- Closes the top of a wall-hung steel lighting panelboard and lets the branch wires in.
- The box is a folded U, open at the top: inside faces 505 mm apart, inside bend radius 1.5 mm. Its 19 mm front lips have their edges 470 mm apart and their front 146 mm from the back's outside, the datum for depth.
- Half-inch conduits (22.2 mm holes) arrive 168 and 84 mm left and 84 mm right of centre, 75 mm deep. Their snap bushings grip up to 1.6 mm.
- Installers may later add two more half-inch and six 3/4 in conduits (28.2 mm).
- The removable front lies on the lips. Two hooks reach behind the top lip; their webs stand 21 mm below the cabinet's top and their tips 11 mm.
- Dusty rooms: unused entries stay closed.
- 12,000 a year.

The wall must close the box, finish its front rim and offer eleven conduit entries, of which only three are open.

- **Material and process:** 1.5 mm galvanised sheet suits the bushings. A progressive die makes the entries and a brake folds four flanges.
- **Front flange:** it reaches 19 mm down and is 469 mm wide, so it fits between the side lips with 0.5 mm at each end. The hooks overlap it by 8 mm, and their webs clear it by 2 mm.
- **Other flanges:** they are 16 mm deep, which leaves 13 mm flat for spot welds. The back one stops 4.75 mm short of the box's sides, clear of the bend there.
- **Knockouts:** two of 22.2 mm and six of 28.2 mm are pushed 0.8 mm inward. The die shears each slug right through but for two tabs 3 mm wide, and leaves it seated 0.7 mm deep in its hole, which keeps dust out. At a shear strength of 300 MPa, an unbroken ring 0.7 mm thick would hold 15 kN on the small ones and 19 kN on the large, too much for a fitter's hammer. The tabs give way at about 1.3 kN.
- **Two rows:** staggered 42 mm sideways and 37 mm in depth, neighbouring entries are 56 mm apart. One row would leave 42 mm.

CAD program (FreeCAD, mm):

```python
"""Top wall, drawn upside down: in the cabinet +Y points down and +X to the left, seen from the front. Z is the depth from the back's outside."""

import FreeCAD as App
import Part
from FreeCAD import Vector
from math import cos, tan

SIDES = (-1, 1)
WIDTH = 508
BOX_DEPTH, SHEET, LIP, END_FLANGE, END_RELIEF = 146, 1.5, 19, 16, 4
CONDUIT_SMALL = 22.2
CONDUIT_LARGE = 28.2
CONDUIT_PITCH, CONDUITS = 84, 5
CONDUIT_XS, REAR_CONDUIT_XS = ([(k - (count - 1) / 2) * CONDUIT_PITCH for k in range(count)] for count in (CONDUITS, CONDUITS + 1))
ENTRY_XS = [CONDUIT_XS[k] for k in (0, 1, 3)]
CONDUIT_DEPTH = 75
CONDUIT_REAR_DEPTH = 38
KNOCKOUT_STEP = 0.8
KNOCKOUT_TAB = 3
KNOCKOUT_CUT = 0.05


def discs(points, d, start, thick):
    """Round slugs along +Y from Y = start, at (x, z) points."""
    return [Part.makeCylinder(d / 2, thick, Vector(x, start, z), Vector(0, 1, 0)) for x, z in points]


def strip(path, thick, radius, along):
    """Folded sheet, extruded by along: path is its middle line, radius the inside of every bend."""
    points = [Vector(*p) for p in path]
    normal = Vector(along).normalize()
    ways = [(b - a).normalize() for a, b in zip(points, points[1:])]
    lefts = [normal.cross(way) * (thick / 2) for way in ways]
    middle = radius + thick / 2
    edges = []
    for side in SIDES:
        here = points[0] + lefts[0] * side
        for k, corner in enumerate(points[1:-1]):
            half_angle = ways[k].getAngle(ways[k + 1]) / 2
            setback = middle * tan(half_angle)
            start = corner - ways[k] * setback + lefts[k] * side
            end = corner + ways[k + 1] * setback + lefts[k + 1] * side
            inward = (ways[k + 1] - ways[k]).normalize()
            centre = corner + inward * (middle / cos(half_angle))
            crown = centre - inward * (start - centre).Length
            edges.append(Part.makeLine(here, start))
            edges.append(Part.Arc(start, crown, end).toShape())
            here = end
        edges.append(Part.makeLine(here, points[-1] + lefts[-1] * side))
    for k in (0, -1):
        edges.append(Part.makeLine(points[k] + lefts[k], points[k] - lefts[k]))
    return Part.Face(Part.Wire(Part.sortEdges(edges)[0])).extrude(along)


def mirrored(path):
    return path + [(-x, y, z) for x, y, z in reversed(path)]


def end_wall(knockouts, entries):
    """Lies on Y = 0 with its four flanges toward +Y; spot welded inside the box."""
    mid, side = SHEET / 2, WIDTH / 2 - 1.5 * SHEET
    back, front, half = 1.5 * SHEET, BOX_DEPTH - mid, BOX_DEPTH / 2
    low = 3 * SHEET
    back_x = side - END_RELIEF
    front_x = WIDTH / 2 - LIP - 0.5

    sides = strip(mirrored([(side, END_FLANGE, low), (side, mid, low)]), SHEET, SHEET, Vector(0, 0, BOX_DEPTH - 5 * SHEET))
    rear = strip([(-back_x, END_FLANGE, back), (-back_x, mid, back), (-back_x, mid, half)], SHEET, SHEET, Vector(2 * back_x, 0, 0))
    lip = strip([(-front_x, LIP, front), (-front_x, mid, front), (-front_x, mid, half)], SHEET, SHEET, Vector(2 * front_x, 0, 0))
    part = sides.fuse([rear, lip]).removeSplitter()

    for d, places in knockouts.items():
        # Each slug is sheared through but for two tabs, drawn as one bar across it; the shear line is drawn KNOCKOUT_CUT wide
        part = part.cut(discs(places, d, -1, SHEET + 2))
        slugs = discs(places, d - 2 * KNOCKOUT_CUT, KNOCKOUT_STEP, SHEET)
        tabs = [Part.makeBox(KNOCKOUT_TAB, SHEET - KNOCKOUT_STEP, d + 2 * SHEET, Vector(x - KNOCKOUT_TAB / 2, KNOCKOUT_STEP, z - d / 2 - SHEET)) for x, z in places]
        part = part.fuse(slugs + tabs).removeSplitter()
    part = part.cut(discs([(x, CONDUIT_DEPTH) for x in entries], CONDUIT_SMALL, -1, SHEET + 2))
    return part.removeSplitter()


REAR_KNOCKOUTS = [(x, CONDUIT_REAR_DEPTH) for x in REAR_CONDUIT_XS]

shut = [(-x, CONDUIT_DEPTH) for x in CONDUIT_XS if x not in ENTRY_XS]

result = end_wall({CONDUIT_SMALL: shut, CONDUIT_LARGE: REAR_KNOCKOUTS}, [-x for x in ENTRY_XS])
Part.show(result)
```
